Job: turn air pressure into a push on a 10 mm rod, in a 20 mm bore, at 3 to 7 bar (165 N at most). Take the 3 mm cross hole in the rod as datum; a 3 x 16 spring pin through it carries the force.

On the pressure side, the piston must meet a rubber stop 13.5 mm from the hole, landing at about 0.5 m/s. The other side is vented, and at the far end of travel a bearing comes within 4.4 mm of the hole.

The piston carries these bought rings: a U-cup 14 x 20 x 2.5, a split guide ring 20 x 17 x 2.3, a split magnet ring 19 x 15 x 2.3 that trips a switch outside the bore, and a 10 x 1.5 O-ring against the rod. We need 3,000 a year for dry indoor use, with no metal touching the bore.

Four rings and a pin have to share 16.5 mm: 13.5 mm to the stop and 3 mm behind the pin. The piston is turned from 6061-T6 bar, with its bore and grooves in one chucking, then cross-drilled and anodised.

Its outside is 19.6 mm, which leaves 0.2 mm all round so that only the guide ring and seal touch the bore. From the vented end come the pin hole, the U-cup, the guide ring and the magnet. With the pin on the vented side of both seals, its hole cannot leak pressure.

The inner O-ring groove lies under the guide ring, where the outer groove is shallowest. That leaves (17 − 12.4)/2 = 2.3 mm of wall; under the U-cup it would be 0.8 mm. Its 12.4 mm floor squeezes the cord by about 20%. The outer lands between grooves are 1 mm wide, and 0.5 mm chamfers lead the piston into the bore.

CAD program (OpenSCAD, mm):

```openscad
// Piston, along z from its vented end (z = 0) to the pressure side; the pin hole, the brief's datum, is at z = 3.

$fn = 96;

EDGE = 0.3;
MOUTH = 0.5;
BORE = 20;
ROD = 10;
PIN_D = 3;
RING_T = 1.5;
PISTON_D = 19.6;
PISTON_L = 16.5;
PISTON_PIN = 3;

// Grooves: start, width, floor diameter
PISTON_SEAL_GROOVE = [5.5, 3, 14];
MAGNET_GROOVE = [13, 2.5, 15];
WEAR_RING_GROOVE = [9.5, 2.5, BORE - 2 * RING_T];
ROD_ORING_GROOVE = [10, 2, 12.4];

// Half section of the piston's body, with its chamfers.
module body() {
    inside = ROD / 2;
    outside = PISTON_D / 2;
    polygon([
        [inside + EDGE, 0],
        [outside - MOUTH, 0],
        [outside, MOUTH],
        [outside, PISTON_L - MOUTH],
        [outside - MOUTH, PISTON_L],
        [inside + EDGE, PISTON_L],
        [inside, PISTON_L - EDGE],
        [inside, EDGE]
    ]);
}

// Half section of a groove, from the diameter mouth to its floor.
module groove(sizes, mouth) {
    start = sizes[0];
    width = sizes[1];
    bottom = sizes[2];
    translate([min(bottom, mouth) / 2, start])
        square([abs(mouth - bottom) / 2, width]);
}

module pin_hole() {
    translate([0, 0, PISTON_PIN])
        rotate([0, 90, 0])
            cylinder(d = PIN_D, h = 2 * PISTON_D, center = true);
}

module piston() {
    difference() {
        rotate_extrude()
            difference() {
                body();
                for (sizes = [PISTON_SEAL_GROOVE, MAGNET_GROOVE, WEAR_RING_GROOVE])
                    groove(sizes, BORE);
                groove(ROD_ORING_GROOVE, ROD - 1);
            }
        pin_hole();
    }
}

piston();
```
